Wanted: the part that holds the inner ring of a crossed roller bearing on a robot's shoulder hub.

- Datum: the bearing's side face. The inner ring runs from 100 to 124.5 mm in diameter, and the outer ring, which doesn't turn with it, begins at 125.5 mm.
- The hub's shoulder lies 0.2 mm below the datum. It has eight M5 threads on an 84 mm circle, and a 65.96 mm nose rises through the middle.
- A gear's flexible cup turns with the hub, 15 mm above the datum. Screw heads included, nothing may touch it.
- The bearing passes up to 360 N m of tilting moment to the hub, and must not lift.
- Runs in grease; 400 a year.

Tilting tries to lift one side of the bearing. To keep it seated the clamp must press with about 2 × 360 / 0.05 = 14.4 kN, or 1.8 kN on each M5 screw, which is easy for that size.

The part is a flat ring turned from C45, with eight 5.5 mm holes. Its bore is 66 mm and centres on the hub's nose. The outside is 116 mm, so it covers an 8 mm wide band of the inner ring and stays nearly 5 mm clear of the outer one.

It is 6 mm thick. With 5 mm screw heads that makes 11 mm, which leaves 4 mm to the moving cup. Both faces are plain. The 0.2 mm step in the hub lets the ring press on the bearing before it can touch the hub.

The model, in CadQuery:

```python
"""Shoulder clamp ring."""

import cadquery as cq

LEAD_IN = 0.5
CLEAR = {3: 3.4, 4: 4.5, 5: 5.5, 6: 6.6, 8: 9, 10: 11, 12: 13.5}

boss = 64
nose = boss + 2
d, thickness, pcd, screw = 116, 6, 84, 5  # diameter, thickness, bolt circle, screw

result = (
    cq.Workplane("XY")
    .circle(d / 2)
    .circle(nose / 2)
    .extrude(thickness)
    .faces("<Z or >Z")
    .edges()
    .chamfer(LEAD_IN)
    .faces(">Z")
    .workplane(origin=(0, 0, thickness))
    .polarArray(pcd / 2, 0, 360, 8)
    .hole(CLEAR[screw])
)
```
